This part encloses the place where a fibre trunk divides into twelve thin leads. Distances run from its lead-side end.

- Leads: twelve, 1.6 mm each, held by a disc 9.5 mm in diameter and 3 mm thick that sits flush in this end. They reach 12 mm in and lie within an 8 mm circle.
- Trunk: 4.5 mm, on the axis, ending 40 mm in. The bare fibres cross the space between.
- The yarn of trunk and leads must be tied together inside, and moisture kept out. Pull between them: 100 N.
- Heat-shrink with a 0.6 mm wall covers the first 6 mm and must not stand proud.
- A soft boot, 6.4 mm bore and 9.6 mm outside, grips the trunk-side end from 52 to 59 mm.
- It lies in a cable finger 16 mm wide, indoors, and must be flame-retardant.
- Needed: 20,000 a year.

Filling the shell with epoxy ties the yarn and seals the fibres in one step, so the shell is a potting mould that stays on. It is injection moulded in flame-retardant PC-ABS over two tapered cores that meet at the trunk's entry.

The mouth has a 9.6 mm seat for the disc, with a shoulder behind it. The chamber narrows from 8.6 to 7.8 mm, then cones down to a 4.9 mm entry round the trunk. The barrel is 13 mm outside, with walls of 2.2 mm or more. The first 6 mm are reduced to 11.6 mm, so the heat-shrink stays below the barrel.

With the trunk end down, epoxy goes in through a 1.6 mm port 45 mm from the mouth and shows at a vent 4.5 mm from it. Over the chamber wall, 100 N is only about 0.1 MPa on the bond. The boot grips a 7 mm spigot with a barb 0.25 mm high.

The model, in CadQuery:

```python
"""Transition shell. Its lead-side end is at y = 15 and its trunk side toward +y."""

from math import radians, tan
import cadquery as cq

DRAFT = 0.5
PLAY = 0.05
FLOAT = 0.1
SLOPE = tan(radians(DRAFT))
BOOT_BARB = 0.25
TRUNK_D = 4.5
SHELL_D, SHELL_Y, BARREL_Y, BARREL_END, SHELL_EDGE, MOUTH_D = 13, 15, 21, 67, 1.5, 11.6
SPIGOT_D = 7
SPIGOT_END = 74
CHAMBER_D = 8.6
CHAMBER_END = 62
CONE_L = 4
PORT_D = 1.6
VENT_Y = 19.5
PORT_Y = 60
ORGANISER_D = 9.5
ORGANISER_L = 3
CHAMBER_Y, ENTRY_R = SHELL_Y + ORGANISER_L, TRUNK_D / 2 + 2 * FLOAT
CHAMBER = [(CHAMBER_D / 2, CHAMBER_Y), (CHAMBER_D / 2 - SLOPE * (CHAMBER_END - CHAMBER_Y), CHAMBER_END), (ENTRY_R, CHAMBER_END + CONE_L)]


def turned(*profile):
    """Revolves an outline of (radius, y) about the axis."""
    return cq.Workplane("XY").polyline(profile).close().revolve(360, (0, 0, 0), (0, 1, 0))


def barbed(d, start, end):
    """Outline of a boot's round seat with its barb."""
    middle = (start + end) / 2
    return [(d / 2, start), (d / 2, middle), (d / 2 + BOOT_BARB, middle), (d / 2, end)]


def taper_bore(d, narrow, mouth):
    """A core pin's hole, d across at y = narrow and wider toward y = mouth."""
    return turned((0, narrow), (d / 2, narrow), (d / 2 + SLOPE * abs(mouth - narrow), mouth), (0, mouth))


def shell_room():
    seat = ORGANISER_D / 2 + PLAY
    return turned((0, SHELL_Y), (seat, SHELL_Y), (seat, CHAMBER_Y), *CHAMBER, (0, CHAMBER_END + CONE_L))


def shell_entry():
    return taper_bore(2 * ENTRY_R, CHAMBER_END + CONE_L, SPIGOT_END)


shell = turned((0, SHELL_Y), (MOUTH_D / 2, SHELL_Y), (MOUTH_D / 2, BARREL_Y), (SHELL_D / 2, BARREL_Y), (SHELL_D / 2, BARREL_END), *barbed(SPIGOT_D, BARREL_END, SPIGOT_END), (0, SPIGOT_END))
shell = shell.edges("%CIRCLE").edges(cq.selectors.RadiusNthSelector(-1)).edges(">Y").fillet(SHELL_EDGE)
shell = shell.cut(shell_room()).cut(shell_entry())

# held boot down, it is filled at the trunk's yarn until epoxy shows at the vent
ports = cq.Workplane("XY").pushPoints([(0, PORT_Y), (0, VENT_Y)]).circle(PORT_D / 2).extrude(-SHELL_D)

result = shell.cut(ports)
```
